This white cover sits between thigh and shin of a toy robot's right leg. It hides the link that joins them and looks like a knee guard with side vents.

Datum: 4.7 mm above the knee's axis; x toward the other leg, y backward, z up.
- The thigh is a 19.4 mm ball centred at (3.3, 0, 14.8). The cover is fixed to it.
- The shin's rounded top, 8 mm in radius, turns about the knee's axis, which runs along x. The shin bends back 35 degrees.
- The link passes upward through x −1.4 to 5.2, y ±3.2.
- A screw with a 3.2 mm head is driven from behind along x = 0.9, z = 8.3. A plug 3.7 mm across and 2.4 mm long then closes the hole.
- Finger loads only, indoors.
- 50,000 a year.

The cover carries no load, so its neighbours shape it. It is an ABS shell with 1.3 mm walls, open below, 13.2 mm wide, 30.2 mm long and 11.4 mm high.

A saddle in the top fits the thigh with 0.05 mm to spare and gives the cement its area. Below, an arch of 8.25 mm radius clears the shin's top by 0.25 mm. Behind the arch the lower edge rises to about 5.4 mm at the back, which makes room for the bending shin.

The screw's passage starts at 3.5 mm and widens with its draft to about 3.8 mm at the rear, where a thicker wall of 2.6 mm seats the plug.

The guard stands out 2 mm in front and is cored from below against sink marks. The vents are recesses with five deeper rungs. They are 0.28 mm deep at the foot and about 0.18 mm near the top, because the sides lean in with their draft. Injection moulding needs side cores for these and for the passage. The offset thigh makes the piece handed.

The model, in FreeCAD:

```python
"""Knee block right."""

import math

import FreeCAD as App
import Part
from FreeCAD import Vector

WALL = 1.6  # the guard's top, over its core
THIN = 1.3  # arms, hands and thighs
DRAFT = 1.0
RIB_DRAFT = 0.6  # ribs, bosses and bores
PLAY = 0.1  # on the saddle's diameter, and beside the link; taken off the diameter of the screw's passage
SMALL_SCREW = 1.7
REACH = 70  # ribs and cutters run this far, until a wall or the mould ends them
THIGH = 19.5
HIP_INSET = 3.3
THIGH_D = 19.4
THIGH_SCREW = Vector(2.4, 0, -6.5)
BLOCK_X, BLOCK_Y, BLOCK_Z, BLOCK_SADDLE, BLOCK_TAIL = (-7.6, 5.6), (-14.7, 15.5), (-14.8, -3.4), 7.8, (3.2, 5.6)
LADDER_Y, LADDER_Z, LADDER_PITCH, LADDER_W, RUNGS = -11.6, 9.4, 1.15, 2.4, 5
GUARD = (8.3, 8, 2)  # width, height, and how far it stands out
KNEE_DOME = (14.5, 8)
BONE_T, LINK_T, LINK_NECK = 3.4, 3.5, 6.4
X, Y, Z = Vector(1, 0, 0), Vector(0, 1, 0), Vector(0, 0, 1)


def slope(degrees):
    return math.tan(math.radians(degrees))


def block(x, y, z):
    """A box between the given (low, high) pairs."""
    (x0, x1), (y0, y1), (z0, z1) = x, y, z
    return Part.makeBox(x1 - x0, y1 - y0, z1 - z0, Vector(x0, y0, z0))


def rod(at, way, diameter, length, draft=0.0):
    """A round pin, boss or hole that starts at a point with that diameter, and widens along way by its draft."""
    if draft:
        return Part.makeCone(diameter / 2, diameter / 2 + length * slope(draft), length, at, way)
    return Part.makeCylinder(diameter / 2, length, at, way)


def rib(corners, way, length, draft=RIB_DRAFT):
    """A flat convex polygon carried along way; every side leans out by the draft."""
    middle, far = sum(corners, Vector()) * (1 / len(corners)), []
    for k, corner in enumerate(corners):
        a, b = [(corner - corners[j % len(corners)]).cross(way).normalize() for j in (k - 1, k + 1)]
        a, b = [n if n.dot(corner - middle) > 0 else n * -1 for n in (a, b)]
        far.append(corner + way * length + (a + b) * (length * slope(draft) / (1 + a.dot(b))))
    near = corners
    outlines = [near, far] + [[near[k - 1], near[k], far[k], far[k - 1]] for k in range(len(corners))]
    shell = Part.makeShell([Part.Face(Part.makePolygon(p + [p[0]])) for p in outlines])
    if shell.Volume < 0:
        shell.reverse()
    return Part.makeSolid(shell)


def wall(x, y, z, length, draft=RIB_DRAFT):
    """A drafted rectangular rib or pocket. x and y are (low, high); it starts at z and runs length along it."""
    corners = [Vector(x[i], y[j], z) for i, j in ((0, 0), (1, 0), (1, 1), (0, 1))]
    return rib(corners, Z * math.copysign(1, length), abs(length), draft)


def slot(a, b, width, way, length):
    """A slot with round ends, from a to b over all, carried along way."""
    r = width / 2
    along = (b - a).normalize() * r
    across = way.cross(along)
    a, b = a + along, b - along
    rim = [
        Part.LineSegment(a - across, b - across),
        Part.Arc(b - across, b + along, b + across),
        Part.LineSegment(b + across, a + across),
        Part.Arc(a + across, a - along, a - across),
    ]
    return Part.Face(Part.Wire([c.toShape() for c in rim])).extrude(way * length)


def ball(at, diameter, pole=Z):
    return Part.makeSphere(diameter / 2, at, pole)


def head_room(screw):
    """The bore that takes a screw's head and the driver."""
    return round(1.9 * screw + 0.4, 1)


def moulding(form, hollow):
    """A shell: its outer form, less what the core takes out."""
    return form.cut(hollow).removeSplitter()


def knee_block_slides():
    """The side cores: ladder vents, and the way to the thigh's screw. Origin over the knee, under the block."""
    cores, half, foot = [], LADDER_W / 2, LADDER_Z - (RUNGS - 1) * LADDER_PITCH
    for x, way in zip(BLOCK_X, (-1, 1)):
        out = X * way
        cores.append(slot(Vector(x, LADDER_Y, foot - 0.9) - out * 0.35, Vector(x, LADDER_Y, LADDER_Z + 0.9) - out * 0.35, LADDER_W, out, REACH))
        for k in range(RUNGS):
            corners = [Vector(x, LADDER_Y + a * (half - 0.6), LADDER_Z - k * LADDER_PITCH + b * 0.12) - out * 0.65
                       for a, b in ((1, 1), (-1, 1), (-1, -1), (1, -1))]
            cores.append(rib(corners, out, 0.35, 35))
    cores.append(rod(block_screw() + Y * 2, Y, head_room(SMALL_SCREW) - PLAY, REACH, RIB_DRAFT))
    return cores


def knee_guard():
    """The pad on the front of the block; it runs down to the lower edge."""
    width, height, depth = GUARD
    middle, back = sum(BLOCK_X) / 2, BLOCK_Y[0] + 0.8
    guard = wall((middle - width / 2, middle + width / 2), (back - depth - 0.8, back), 0, height, -DRAFT)
    edges = [e for e in guard.Edges if e.CenterOfMass.y < BLOCK_Y[0] and e.CenterOfMass.z > 1]
    return guard.makeFillet(1.3, edges)


def block_screw():
    return THIGH_SCREW - Vector(HIP_INSET, 0, BLOCK_Z[0])


def block_outline(inset, z):
    """The block's rounded rectangle at a height, drawn in by the inset."""
    radius = 2.5 - inset
    (x0, x1), (y0, y1) = [(low + 2.5, high - 2.5) for low, high in (BLOCK_X, BLOCK_Y)]
    arcs = [Part.makeCircle(radius, Vector(x, y, z), Z, start, start + 90)
            for x, y, start in ((x1, y1, 0), (x0, y1, 90), (x0, y0, 180), (x1, y0, 270))]
    edges = []
    for k, arc in enumerate(arcs):
        edges += [Part.makeLine(arcs[k - 1].Vertexes[-1].Point, arc.Vertexes[0].Point), arc]
    return Part.Wire(edges)


def block_body(inset):
    """The block, or the room inside it, with the saddle for the left thigh."""
    hip, height = Vector(-HIP_INSET, 0, -BLOCK_Z[0]), BLOCK_Z[1] - BLOCK_Z[0]
    near = block_outline(inset, -inset)
    far = block_outline(inset + height * slope(DRAFT), height - inset)
    body = Part.makeLoft([near, far], True, True)
    if not inset:
        body = body.makeFillet(1.8, [e for e in body.Edges if e.CenterOfMass.z > height - 0.01])
    return body.cut([ball(hip, THIGH_D + PLAY + 2 * inset, Y), rod(hip - X * 10, X, 2 * (BLOCK_SADDLE + inset), 30)])


def knee_block_form():
    return block_body(0).fuse(knee_guard()).removeSplitter()


def knee_block_hollow():
    knee, (near, far) = Vector(0, 0, -THIGH - BLOCK_Z[0]), BLOCK_TAIL
    middle = sum(BLOCK_X) / 2
    hollow = block_body(THIN).cut(wall((-10, 10), (BLOCK_Y[1] - 2 * THIN, BLOCK_Y[1] + 1), -2, 16))  # the seat of the plug
    bend = [Vector(-10, 0, -1), Vector(-10, 0, near - 0.3), Vector(-10, BLOCK_Y[1] + 1, far), Vector(-10, BLOCK_Y[1] + 1, -1)]
    return hollow.multiFuse([
        wall((middle - 2.4, middle + 2.4), (BLOCK_Y[0] - 0.4, BLOCK_Y[0] + 2), GUARD[1] - WALL, -GUARD[1]),  # cores the guard
        rod(knee - X * 10, X, 2 * KNEE_DOME[1] + 0.5, 20),
        rib(bend, X, 20, 0),  # room for the knee's bend
        block((-BONE_T / 2 - LINK_T - PLAY / 2, block_screw().x + 2.4), (-LINK_NECK / 2 - PLAY, LINK_NECK / 2 + PLAY), (0, 9)),
    ]).removeSplitter()


piece = moulding(knee_block_form(), knee_block_hollow())
piece = piece.cut(knee_block_slides()).removeSplitter()

# the right block is the left one, mirrored
result = piece.mirror(Vector(0, 0, 0), X)
Part.show(result)
```
